A pair of these uprights carries the camera in a quadcopter's nose, one on each side; 4,000 a year. Give x forward from the middle of the craft and height from the floor plate's upper face, in mm.

Floor and roof are 2 thick and 32 apart, held to ±0.04 by the metal posts in front; at the rear the gap also varies with sheet thickness. Slots 1.7 wide locate the piece: in the floor 6.2 long at x = 42.2 and 53.2, in the roof 5.2 long at x = 38.7 and 47.7. Nothing may stick out beyond the floor or roof. No screws are available here, yet the piece must not rattle.

Posts of 6 diameter stand at x = 28.5 and 65, in line with it.

The camera weighs up to 15 g and pulls with 1.5 N in a hard knock. One M2 screw a side holds it, and pilots want a choice of positions around x = 54, height 18. The finest cutter we have is 1 mm.

Without screws, the roof itself has to do the clamping. The plate therefore stands 32.1 mm over its shoulders, in a bay of 32. The roof springs over it and pinches it. Held to ±0.04 mm, like the front posts, it keeps at least 0.02 mm of pinch beside them; the grip at the rear has to be tested.

The tabs only locate. They are 6 mm long below and 5 mm above, 0.2 mm shorter than their slots, and end flush with the outer faces. Round reliefs at their roots suit a 1 mm cutter and let the shoulders seat fully.

Carbon/epoxy sheet 1.5 mm thick enters the 1.7 mm slots and is routed flat. The plate spans x = 32.5 to 60.9, about 1 mm clear of both posts.

Six M2 holes in two columns give pivot heights from 13.4 to 22.7 mm. The front edge is raked along the columns and leaves about 1.7 mm beside the foremost holes. Two windows and a hollow rear edge save mass.

CAD program (FreeCAD, mm):

```python
"""Camera plate. Its tabs end flush with the outer faces of the bottom and top plates."""

import math
import FreeCAD as App
import Part
from FreeCAD import Vector

M2_HOLE = 2.2
ARM_T = 5
PLATE_T = 2
CAMERA_T = 1.5
SHORT_POST = 25  # the rear posts, which stand on an arm and a second plate above the floor
LONG_POST = SHORT_POST + ARM_T + PLATE_T
RELIEF_R = 0.55  # corner reliefs for a 1 mm cutter
TAB_LEAD = 0.3  # rounds the tips of the tabs
FOOT_TABS, FOOT_TAB_L = (42.2, 53.2), 6
HEAD_TABS, HEAD_TAB_L = (38.7, 47.7), 5
CAMERA_PINCH = 0.1  # the shoulders stand so much higher than the standoffs: the top plate is sprung over them
FOOT_SHOULDER, HEAD_SHOULDER = -CAMERA_PINCH / 2, LONG_POST + CAMERA_PINCH / 2
CAMERA_R = 1
CAMERA_FOOT, CAMERA_HEAD = (36.3, 59.9), (33.5, 55.5)  # rear and front corners
CAMERA_BACK = [(38.6, 28, 6), (31.5, 13, -9)]
CAMERA_WINDOWS = [[(44.5, 25.3, 1.7), (47.3, 21.2, 1.7), (49.3, 25.7, 1.5)],
                  [(47, 5.8, 1.7), (52.6, 5.8, 1.5), (48.8, 9.8, 2)]]
CAMERA_COLUMNS = [(52.7, 18.7), (55.7, 17.4)]  # the middle hole of each column; M2 camera screws
CAMERA_STEP = (-0.6, 4)
CAMERA_HOLES = [(x + k * CAMERA_STEP[0], y + k * CAMERA_STEP[1]) for x, y in CAMERA_COLUMNS for k in (-1, 0, 1)]


def outline(circles, grow=0):
    """The face inside the circles and their tangents, grown all round."""
    ring = [(Vector(x, y, 0), r + grow) for x, y, r in circles]
    runs = []
    for (a, ra), (b, rb) in zip(ring, ring[1:] + ring[:1]):
        turn = 90 - math.degrees(math.asin((rb - ra) / (b - a).Length))
        left = App.Rotation(Vector(0, 0, 1), turn).multVec((b - a).normalize())
        runs.append((a - left * ra, b - left * rb, left))
    edges = []
    for (start, end, left), (onward, _, next_left), (centre, r) in zip(runs, runs[1:] + runs[:1], ring[1:] + ring[:1]):
        middle = centre - (left + next_left).normalize() * r
        edges.append(Part.LineSegment(start, end).toShape())
        edges.append(Part.Arc(end, middle, onward).toShape())
    return Part.Face(Part.Wire(edges))


def cheek(oversize):
    """The outline of the plate without its tabs, so much higher than the bay; y is the height over the bottom plate."""
    low, high = CAMERA_R - oversize / 2, LONG_POST - CAMERA_R + oversize / 2
    return outline([*((x, low, CAMERA_R) for x in CAMERA_FOOT), *((x, high, CAMERA_R) for x in reversed(CAMERA_HEAD)), *CAMERA_BACK])


tabs, cuts = [], []
for places, length, shoulder, tip in ((FOOT_TABS, FOOT_TAB_L, FOOT_SHOULDER, -PLATE_T),
                                      (HEAD_TABS, HEAD_TAB_L, HEAD_SHOULDER, LONG_POST + PLATE_T)):
    for x in places:
        tab = Part.makeBox(length, abs(tip - shoulder), CAMERA_T, Vector(x - length / 2, min(shoulder, tip), 0))
        corners = [e for e in tab.Edges
                   if abs(e.CenterOfMass.y - tip) < 1e-6 and abs(e.CenterOfMass.z - CAMERA_T / 2) < 1e-6]
        tabs.append(tab.makeFillet(TAB_LEAD, corners))
        for side in (-1, 1):
            cuts.append(Part.makeCylinder(RELIEF_R, CAMERA_T + 2, Vector(x + side * (length / 2 + RELIEF_R), shoulder, -1)))

for window in CAMERA_WINDOWS:
    cuts.append(outline(window).translated(Vector(0, 0, -1)).extrude(Vector(0, 0, CAMERA_T + 2)))
for x, y in CAMERA_HOLES:
    cuts.append(Part.makeCylinder(M2_HOLE / 2, CAMERA_T + 2, Vector(x, y, -1)))

plate = cheek(CAMERA_PINCH).extrude(Vector(0, 0, CAMERA_T))
plate = plate.cut(cuts).fuse(tabs).removeSplitter()

result = plate
Part.show(result)
```
